A control horn stands on the foam control surface of a drone and turns it when a pushrod pulls.

Requirements, from a datum on the surface's chord plane under the rod; x forward, z up:
- Hinge axis 11 mm ahead at z 0, swept 13.5° from the rod's square.
- Rod: 2.5 mm wire, its end entering sideways at z 33. Other throws should be possible.
- Seat on the surface: 23.4 x 13.4 mm at z 3.7, sloping 6.5°.
- Two 5.2 mm holes through the foam, 11 mm apart fore and aft. Below, at z -3.3, a backing plate takes two 2.2 mm tapping screws. The horn is glued in as well.
- Travel used: 25° each way.
- Rod force 4 N in flight, 20 N if the surface jams.
- No screw heads on top. Sun, dust, damp.
- Quantity: 600 a year.

Foam cannot hold a screw, so the horn is screwed through it to a plate. Two 5 mm pegs under the foot pass through the surface down to z -3.3, and the screws enter them from below through the backing plate. The top stays smooth. The pegs end level with the plate's seat, so the screws pull the plate against the pegs and don't squeeze the foam. Glue under the foot and in the 0.1 mm round the pegs keeps the horn from working loose.

The 23 x 13 x 2 mm foot follows the 6.5° slope and spreads the load. The upright is 4 mm thick and tapers from 15 mm at the base to 7 mm round the top hole. With the surface jammed, 20 N at 27 mm above the foot gives 0.54 N m, about 4 MPa at the base, which is little for PA12.

Three holes at z 33, 25 and 17 give three throws. Because the hinge is swept, the wire rocks as the surface turns, so each hole flares from 2.8 mm in the middle to 3.9 mm at the faces.

Pegs, slope and flares would all release from a mould that parts along the upright's middle, but the two screw holes would need a slide. Powder printing makes them without a tool, which suits 600 a year.

CAD program (CadQuery, mm):

```python
"""Horn. The origin is on the elevon's chord plane, under the holes."""

import math
import cadquery as cq

TIP_R = 3.5
HOLE_PITCH = 8
HORN_Z = 33
HORN_T = 4
HORN_BASE = 15
FOOT_SIZE, FOOT_Z, FOOT_SLOPE = (23, 13, 2), 3.7, 6.5
HORN_PEG_D = 5
HORN_PEG_PITCH = 11
HORN_PLATE_Z = -3.3
ROD_D = 2.5
TAPPING_D = 2.2
SIDES = (1, -1)


def taper(base_r, length):
    """The outline of an arm up from the foot: a round tip and its tangents to the base round."""
    lean = math.asin((base_r - TIP_R) / length)
    (base_x, base_z), (tip_x, tip_z) = [
        (r * math.cos(lean), z + r * math.sin(lean)) for z, r in ((0, base_r), (length, TIP_R))
    ]
    return (
        cq.Workplane("XZ", origin=(0, 0, FOOT_Z))
        .moveTo(base_x, base_z)
        .lineTo(tip_x, tip_z)
        .threePointArc((0, length + TIP_R), (-tip_x, tip_z))
        .lineTo(-base_x, base_z)
        .close()
    )


arm = taper(HORN_BASE / 2, HORN_Z - FOOT_Z).extrude(HORN_T / 2, both=True)
foot = (
    cq.Workplane("XY")
    .box(*FOOT_SIZE, centered=(True, True, False))
    .rotate((0, 0, 0), (0, 1, 0), -FOOT_SLOPE)
    .translate((0, 0, FOOT_Z))
)
peg_centres = cq.Workplane("XY", origin=(0, 0, HORN_PLATE_Z)).rarray(HORN_PEG_PITCH, 1, 2, 1)
pegs = peg_centres.circle(HORN_PEG_D / 2).extrude(FOOT_Z - HORN_PLATE_Z + 1, combine=False)
peg_holes = (
    cq.Workplane("XY", origin=(0, 0, HORN_PLATE_Z))
    .rarray(HORN_PEG_PITCH, 1, 2, 1)
    .circle(0.4 * TAPPING_D)
    .extrude(6.5)
)
part = foot.union(arm).union(pegs).cut(peg_holes)

for s in SIDES:  # flared, so that the rod can rock as the swept hinge turns
    side = cq.Plane(origin=(0, s * HORN_T / 2, 0), xDir=(0, 0, 1), normal=(0, s, 0))
    part = (
        part.copyWorkplane(cq.Workplane(side))
        .pushPoints([(HORN_Z - k * HOLE_PITCH, 0) for k in range(3)])
        .cskHole(ROD_D + 0.3, 2 * (ROD_D / 2 + 0.7), 36, depth=HORN_T)
    )

result = part
```
